When a robot backs onto its dock, two sprung pins, 24 mm apart one above the other, must each meet a bare conductor on its stern and pass 3 A, though it may park 25 mm off to either side and a few millimetres high or low. Each conductor lies in a plastic block, in a round-ended pocket 80.6 × 14.6 mm and 2 mm deep, with M4 countersunk screws 28 mm to each side of the pocket's middle, one of which also carries the current inward. The pins scrape along it at every docking, indoors, and 200 are needed a year.

The pin may land anywhere along the part, so nothing may stick up in its way. The strip is 80 × 14 mm with round ends. Its straight part gives ±33 mm sideways, and its width ±7 mm in height. Two such strips at 24 mm spacing keep 10 mm between them.

It is 4 mm thick. Half of that sits in the pocket and half stands proud, so the pin touches metal before plastic. The thickness also takes the full countersink: 9 mm across and 2.25 mm deep, with 1.75 mm of plain hole below. The screw heads lie flush, and a pin can slide over them.

Brass C260 conducts well and cuts cleanly from sheet. The outline is laser cut, the two 4.5 mm holes are drilled and countersunk, and the edges are tumbled. Nickel plating keeps the bare surface from tarnishing.

The part in OpenSCAD (millimetres):

```openscad
// Charging contact.

$fn = 96;

SIDES = [-1, 1];
CLEAR = 4.5;  // ISO 273 clearance hole, M4
THICK = 4;
CONTACT = [80, 14];
CONTACT_SCREWS = [for (i = SIDES) i * 56 / 2];
CONTACT_SUNK = 9;
eps = 0.01;

module slot(size) {
    hull()
        for (i = SIDES)
            translate([i * (size.x - size.y) / 2, 0])
                circle(d = size.y);
}

// Through hole with a 90 degree countersink, its top at z = 0
module countersunk_hole(d, sunk, depth) {
    sink = (sunk - d) / 2;
    translate([0, 0, -depth - eps])
        cylinder(d = d, h = depth + 2 * eps);
    translate([0, 0, -sink])
        cylinder(r1 = d / 2, r2 = sunk / 2 + eps, h = sink + eps);
}

difference() {
    linear_extrude(THICK)
        slot(CONTACT);
    for (x = CONTACT_SCREWS)
        translate([x, 0, THICK])
            countersunk_hole(CLEAR, CONTACT_SUNK, THICK);
}
```
